- Carries a robot's nodding servo on top of its turning servo.
- Datum: the turning servo's horn face and axis.
- Turning horn: 26 mm across, four M2.5 threads 5 mm deep on a 19 mm circle at 45°, and a centre boss 8 mm across and 2 mm high.
- Nodding servo: case 34 × 59 mm and 39 mm deep, with a 3 mm horn. Its axis is 60 mm above the datum and crosses the turning axis. Four M2.5 threads in its back are 27 mm apart across, at 22 and 66 mm height. The case hangs down to 14 mm. It must sit centred over the turning axis, horn included.
- A neck cover fixes to the bracket at 28 and 44 mm height, on the side away from the servo, with M3 screws.
- Everything stays within a 77 mm circle.
- Load: 8 N m at stall from either servo; head and neck weigh 1.5 kg.
- 50 robots a year, one each.

The two servos stand at right angles, so the bracket is an L: a floor on the turning horn and a wall behind the nodding servo. At 50 a year I mill it from 7075. Bent sheet would be cheaper, but its bend radius and angle error would go straight into the head's axis.

- Servo and horn are 42 mm deep together, so the wall's face stands 21 mm from the turning axis and the head hangs centred.
- Floor and wall are 5 mm thick. The worst load is a servo's stall: the turning one twists the 34 mm wide wall, the nodding one the equally wide floor: 3 × 8,000 / (34 × 25) = 28 MPa.
- The wall is 72 mm high, enough for the upper pair of screws at 66.
- An 8.1 mm hole centres the floor on the horn's boss.
- Two M3 threads on the wall's middle line take the neck cover, so it turns with the head.

The model, in build123d:

```python
"""Neck bracket."""

import math
from functools import cache
from build123d import *

NECK_YAW_Z = 1512
NECK_PITCH_Z = 1572
CLEAR = {2.5: 2.9, 3: 3.4, 4: 4.5, 5: 5.5, 6: 6.6, 8: 9}
SERVO = (34, 59, 39)
HORN = (26, 3)
SIDE = Plane.YZ  # sketches in y and z
CUT = Mode.SUBTRACT


def outline(points, radius=0):
    """A face through points; a third number rounds that corner, radius the others."""
    edges, corners = [], []
    for a, b, c in zip([points[-1], *points], points, [*points[1:], points[0]]):
        r, at = b[2] if len(b) > 2 else radius, Vector(b[0], b[1])
        back, on = (Vector(a[0], a[1]) - at).normalized(), (Vector(c[0], c[1]) - at).normalized()
        half = math.radians(back.get_angle(on)) / 2
        if r and half < 1.56:
            corners.append((at + back * (r / math.tan(half)), at + (back + on).normalized() * (r / math.sin(half) - r), at + on * (r / math.tan(half))))
        else:
            corners.append((at,))
    for corner, following in zip(corners, [*corners[1:], corners[0]]):
        if len(corner) == 3:
            edges.append(Edge.make_three_point_arc(*corner))
        if (following[0] - corner[-1]).length > 1e-5:
            edges.append(Edge.make_line(corner[-1], following[0]))
    face = Face(Wire(edges))
    return face if face.normal_at().Z > 0 else -face


def pull(face, plane, a, b, mode=Mode.ADD):
    """Extrudes a sketch on plane from a to b along the world axis that is square to it."""
    way = Vector(*(abs(v) for v in plane.z_dir))
    extrude(Pos(way * a) * (plane * face), amount=b - a, dir=way, mode=mode)


def circle_of(pcd, count=6, start=0):
    return [(pcd / 2 * math.cos(a), pcd / 2 * math.sin(a)) for a in (math.radians(start + 360 * k / count) for k in range(count))]


def holes(spots, d, a, b, plane=Plane.XY, mode=CUT):
    """Round holes at spots of plane, from a to b along its normal."""
    with Locations(plane):
        with Locations(*[(x, y, (a + b) / 2) for x, y in spots]):
            Cylinder(d / 2, abs(b - a), mode=mode)


def wrap(*circles):
    """The outline round circles (x, y, r), given anticlockwise."""
    touch = []
    for (x0, y0, r0), (x1, y1, r1) in zip(circles, [*circles[1:], circles[0]]):
        touch.append(math.atan2(y1 - y0, x1 - x0) - math.acos((r0 - r1) / math.hypot(x1 - x0, y1 - y0)))
    edges, on = [], lambda c, a: Vector(c[0] + c[2] * math.cos(a), c[1] + c[2] * math.sin(a))
    for circle, following, a, b in zip(circles, [*circles[1:], circles[0]], [touch[-1], *touch], touch):
        if circle[2]:
            edges.append(Edge.make_three_point_arc(on(circle, a), on(circle, a + (b - a) % math.tau / 2), on(circle, b)))
        edges.append(Edge.make_line(on(circle, b), on(following, b)))
    return Face(Wire(edges))


SERVO_SCREWS = [(x, y) for x in (-13.5, 13.5) for y in (-6, 38)]
SERVO_BACK = -(SERVO[2] + HORN[1]) / 2  # x of the pitch servo's back
HORN_SCREWS = circle_of(19, 4, 45)
NECK_SCREWS = [(0, 1540), (0, 1556)]


@cache
def make_neck_bracket():  # its origin on the yaw servo's horn
    top = NECK_PITCH_Z - NECK_YAW_Z
    with BuildPart() as part:
        pull(wrap((0, 0, 17), (SERVO_BACK - 5, 17, 0), (SERVO_BACK - 5, -17, 0)), Plane.XY, 0, 5)
        pull(outline([(-17, 0), (17, 0), (17, top + 12, 5), (-17, top + 12, 5)]), SIDE, SERVO_BACK - 5, SERVO_BACK)
        holes(HORN_SCREWS, CLEAR[2.5], 0, 5)
        holes([(0, 0)], 8.1, 0, 5)
        holes([(x, top - y) for x, y in SERVO_SCREWS], CLEAR[2.5], SERVO_BACK - 5, SERVO_BACK, SIDE)
        holes([(y, z - NECK_YAW_Z) for y, z in NECK_SCREWS], 3, SERVO_BACK - 5, SERVO_BACK, SIDE)
    return part.part


result = make_neck_bracket()
```
